Four of these stand under a 53 g toy quadcopter, one below each motor, so we need 400,000 a year. Each is a landing leg, closes the motor's lower end and keeps the motor from sliding down in a 1 m drop. The owner must be able to take it off by thumb to change a motor.

Datum: floor level on the motor's axis, Z up, +X away from the craft's centre, mm. The motor is a 7 mm can whose rear end lies at Z 4. Two 0.7 leads leave that end, turn, and rise along its -X side. The motor needs cooling air.

Above Z 9.5 the can sits in a round holder, 9.2 across there and 9.4 at Z 14, where the frame's underside stops the foot. On its ±Y sides the holder has barbs 1.8 wide, out to radius 5.15 at Z 11.1, with backs that slope in at 45 degrees.

A leg that clicks on, comes off by thumb and survives drops wants a tough, springy plastic: injection moulded PP with a 0.75 mm wall.

It is a cup 11.2 mm across at the mouth and 14 mm high, tapered 1 degree. The barbs stand about 0.35 mm beyond its bore on each side. A slit 1.6 mm wide and 7 mm deep on the -X side lets the ring spread over them. Each barb lands in a 2.2 mm window with 0.1 mm to spare above, so that it clicks home. The same windows run down to Z 3.5 and let cooling air in; each needs a slide in the mould.

Inside, three ribs are stepped at Z 3.7, 0.3 mm under the motor, so the foot seats on the frame first and then catches the can in a drop. Above the step they grip it at 6.9 mm. The leads turn in the space between the ribs. A lug on the +X side, 3.5 mm wide, gives the thumb its push.

CAD program (FreeCAD, mm):

```python
"""Foot."""

import math
import FreeCAD as App
import Part
from FreeCAD import Vector

FRAME_Z = 14  # underside of the frame above the floor
WALL = 1
THIN = 0.9
ROOT_R = 0.3  # inside corners of the mouldings
LEAD_IN = 0.3
DRAFT = 1
SEAT_DRAFT = 0.5
FIT = 0.1  # a side, between mouldings that locate each other
MOTOR_L = 16
MOTOR_FACE = 6  # front face above the frame's underside
BORE_D = 7.4
GRIP_D = 6.9
BARB_OUT = 0.45
BARB_Z = -2.9
FOOT_D, FOOT_WALL = 11.2, 0.75
WINDOW_W, WINDOW_LOW = 2.2, 3.5
LUG_W, LUG_OUT, LUG_LOW, LUG_HIGH = 3.5, 1.7, 7.5, 11.5
FOOT_RIB_R, FOOT_RIB_W, FOOT_STEP_H = 2.9, 0.8, 2.5  # three stepped ribs back up the motor and grip its rear end
SLIT_W, SLIT_H = 1.6, 7  # lets the ring spread over the barbs
BARB_GAP, STEP_GAP = 0.1, 0.3  # over the barbs and under the motor, so that the foot clicks home
MOTOR_BACK = FRAME_Z + MOTOR_FACE - MOTOR_L
WINDOW_H = FRAME_Z + BARB_Z + BARB_OUT - FIT + BARB_GAP - WINDOW_LOW


def lean(height, angle=DRAFT):
    """How far a drafted wall leans over that height."""
    return height * math.tan(math.radians(angle))


def drafted_block(x1, x2, width, z, height, angle=DRAFT):
    """Block centred on the x axis that narrows from z over the height, which may be negative."""
    wires = []
    for level, inset in ((z, 0), (z + height, lean(abs(height), angle))):
        a, b, y = x1 + inset, x2 - inset, width / 2 - inset
        wires.append(Part.makePolygon([
            Vector(a, -y, level), Vector(b, -y, level), Vector(b, y, level), Vector(a, y, level), Vector(a, -y, level),
        ]))
    return Part.makeLoft(wires, True, True)


def foot_slit():
    return drafted_block(-FOOT_D / 2 - 2 * FOOT_WALL, -FOOT_D / 2 + 2 * FOOT_WALL, SLIT_W, FRAME_Z, -SLIT_H)


top, bottom = FOOT_D / 2, FOOT_D / 2 - lean(FRAME_Z)
foot = Part.makeCone(bottom, top, FRAME_Z)
foot = foot.makeFillet(THIN, [e for e in foot.Edges if e.BoundBox.ZMax < 0.1])

# thumb lug on the outer side
y = -LUG_W / 2
lug = Part.Face(Part.makePolygon([
    Vector(bottom - FIT, y, LUG_LOW),
    Vector(top + LUG_OUT, y, LUG_HIGH),
    Vector(top + LUG_OUT, y, FRAME_Z),
    Vector(bottom - FIT, y, FRAME_Z),
    Vector(bottom - FIT, y, LUG_LOW),
])).extrude(Vector(0, LUG_W, 0))
foot = foot.fuse(lug).removeSplitter()

mouth = top - FOOT_WALL
hollow = Part.makeCone(
    mouth - lean(FRAME_Z - FOOT_WALL), mouth - lean(LEAD_IN), FRAME_Z - LEAD_IN - FOOT_WALL, Vector(0, 0, FOOT_WALL)
)
hollow = hollow.makeFillet(ROOT_R, [e for e in hollow.Edges if e.BoundBox.ZMax < FOOT_WALL + 0.1])
lead_in = Part.makeCone(mouth - lean(LEAD_IN), mouth + LEAD_IN, LEAD_IN, Vector(0, 0, FRAME_Z - LEAD_IN))
foot = foot.cut(hollow.fuse(lead_in))

rib = drafted_block(
    FOOT_RIB_R, bottom - FOOT_WALL / 2, FOOT_RIB_W, FOOT_WALL, MOTOR_BACK + FOOT_STEP_H - FOOT_WALL, SEAT_DRAFT
)
ribs = [rib.rotated(Vector(0, 0, 0), Vector(0, 0, 1), angle) for angle in (0, 120, 240)]
foot = foot.fuse(ribs).removeSplitter()
foot = foot.cut(Part.makeCylinder(GRIP_D / 2, FOOT_STEP_H + STEP_GAP, Vector(0, 0, MOTOR_BACK - STEP_GAP)))
foot = foot.cut(Part.makeCone(GRIP_D / 2, BORE_D / 2, WALL / 2, Vector(0, 0, MOTOR_BACK + FOOT_STEP_H - WALL / 2)))

# the windows cool the motor and take the socket's barbs
foot = foot.cut(Part.makeBox(WINDOW_W, 2 * FOOT_D, WINDOW_H, Vector(-WINDOW_W / 2, -FOOT_D, WINDOW_LOW)))
foot = foot.cut(foot_slit())

result = foot.removeSplitter()
Part.show(result)
```
